Copper wires in a motor's stator slots must be kept off the iron at 165 V and up to 130 °C. Each slot is 90 mm long and open toward the shaft; measured from the shaft axis it widens from 2.56 mm at a radius of 16.6 mm to 4.77 mm at 25 mm, with 0.9 mm corners at the wide end. The wires take 12.7 mm² of its 30 mm², are drawn in by machine and bend sharply at both ends of the slot, and a separate piece closes the open side; 72,000 liners are needed a year.

A channel of polyester film follows the bottom and both flanks of the slot and stays open toward the shaft, where the wires come in. The film suits 130 °C, and at this volume it is cut on a steel-rule die and folded over a hot form.

It is 0.15 mm thick. Every further 0.05 mm would take about 1 mm² from the slot and crowd the wires. The folds follow the slot's 0.9 mm corners, so the film lies against the iron.

The liner is 94 mm long and stands 2 mm out of the core at each end. That keeps the wires off the sharp edge of the end sheet where they turn, as long as the liner stays in place. A plain channel has nothing to hold it lengthwise: the wires can drag it along as they are drawn in, and a slip of more than 2 mm bares that edge at one end. So each end has a cuff, 1.5 mm of film folded back outward so that it stops against the end sheet. That leaves 0.5 mm of play at each end, so that the cuffs still open on a core that comes out a sheet too long; after a slip, 1.5 mm of liner still stands out. The blank is 97 mm long, and its cuffs are folded before the channel. The liner is pushed in from one end of the empty slot: the leading cuff is squeezed through and springs open beyond the core.

CAD program (CadQuery, mm):

```python
"""Slot liner."""

from math import cos, radians, tan
import cadquery as cq

CORE_L = 90
SLOTS = 24
TOOTH = 1.8
SLOT_IN = 16.6
SLOT_OUT = 25
SLOT_R = 0.9
LINER_T, LINER_L = 0.15, CORE_L + 4
CUFF_L = 1.5  # folded back outward at each end, so the blank is longer than the liner by two of these


def slot_width(r, inset):
    half = radians(180 / SLOTS)
    return 2 * r * tan(half) - (TOOTH + 2 * inset) / cos(half)


def slot(inset, start):
    """A slot between parallel teeth, from radius start outward, inset from its walls."""
    flank = [(r, slot_width(r, inset) / 2) for r in (SLOT_OUT - inset, start)]
    return (
        cq.Workplane("XY")
        .polyline(flank + [(r, -y) for r, y in reversed(flank)])
        .close()
        .extrude(LINER_L / 2, both=True)
        .edges("|Z")
        .edges(">X")
        .fillet(SLOT_R - inset)
    )


SLOT, LINED_SLOT = slot(0, SLOT_IN), slot(LINER_T, SLOT_IN)
BETWEEN_CUFFS = cq.Workplane("XY").box(3 * SLOT_OUT, SLOT_OUT, LINER_L - 2 * CUFF_L)
CUFFS = slot(-LINER_T, SLOT_IN).cut(BETWEEN_CUFFS)  # one film thickness outside the slot's walls, drawn folded flat

liner = SLOT.union(CUFFS).cut(LINED_SLOT)

result = liner
```
